On the side of a gripper's frame, a bracket holds a swivelling air cylinder. The frame's wall there is 5 mm steel, too thin for the bracket's screws; design what goes between. Heights are from the cylinder's swivel axis, widths from its centre line.

1. The bracket is 70 mm wide and has four M6 screws at ±15 mm, heights -1 and 31. They reach 6.4 mm beyond its back.
2. The cylinder pushes with 1,180 N, upward and 17° outward, 42 mm out from the bracket's back.
3. With the bracket off, a 13 mm screw head on its driver must pass straight through at ±20 mm, height 15.
4. The wall is free between two round holes whose edges come to ±52 mm, from height -50 up to 54. Behind it, a 5 mm rib with its top at height -24 runs across to the frame's end walls.
5. 400 a year.

M6 screws in a 5 mm wall would have less than one diameter of thread. An 8 mm S235 pad takes the full 6.4 mm they offer. It is laser-cut and tapped while still loose, then welded to the wall; its face stays free of paint so that the bracket clamps on steel.

The pad is 80 × 66 mm. That is wider than the bracket and leaves 12 mm to each round hole for the weld. The height spreads the bending from the cylinder over the wall. With the pad's 8 mm the lever is 50 mm, so the upward push alone gives about 1,130 N × 50 mm = 56.5 N·m. The pad's lower edge lies level with the top of the rib, which carries the bending on to the end walls.

Two 14 mm holes let the screw head and driver through. They sit midway in height between the tapped holes, with 6.8 mm of steel left to each.

The part in FreeCAD (millimetres):

```python
"""Cylinder pad. Its back lies on z = 0, against the wall, and Y points up; the origin is its centre, 9 mm above the cylinder's swivel axis."""

import FreeCAD as App
import Part
from FreeCAD import Vector


def corners(x, y, about=(0, 0)):
    return [(about[0] + i * x, about[1] + j * y) for i, j in ((1, 1), (-1, 1), (-1, -1), (1, -1))]


INNER_FOOT = 295
CYLINDER_PAD, CYLINDER_PAD_T, CYLINDER_PAD_Z = (80, 66), 8, 437
DRIVER_HOLE = 14  # passes a 13 mm screw head and its driver
TRUNNION = (287, 428)
SWIVEL_SCREWS = corners(16, 15, (15, 0))
GUIDED_Z = INNER_FOOT
GUIDED_SCREWS = [(s * 20, z) for z in (55, 148) for s in (1, -1)]  # only the upper two are reached through the pad


def holes(points, d):
    """Through holes along Z."""
    return [Part.makeCylinder(d / 2, CYLINDER_PAD_T + 2, Vector(x, y, -1)) for x, y in points]


DRIVER_WAYS = [(y, GUIDED_Z + z) for y, z in GUIDED_SCREWS[2:]]
CYLINDER_PAD_TAPS = [(y, x + TRUNNION[1] - CYLINDER_PAD_Z) for x, y in SWIVEL_SCREWS]

width, height = CYLINDER_PAD
pad = Part.makeBox(width, height, CYLINDER_PAD_T, Vector(-width / 2, -height / 2, 0))
pad = pad.makeFillet(3, [e for e in pad.Edges if e.BoundBox.ZLength > CYLINDER_PAD_T / 2])
pad = pad.cut(holes(CYLINDER_PAD_TAPS, 6))
pad = pad.cut(holes([(y, z - CYLINDER_PAD_Z) for y, z in DRIVER_WAYS], DRIVER_HOLE))

result = pad
Part.show(result)
```
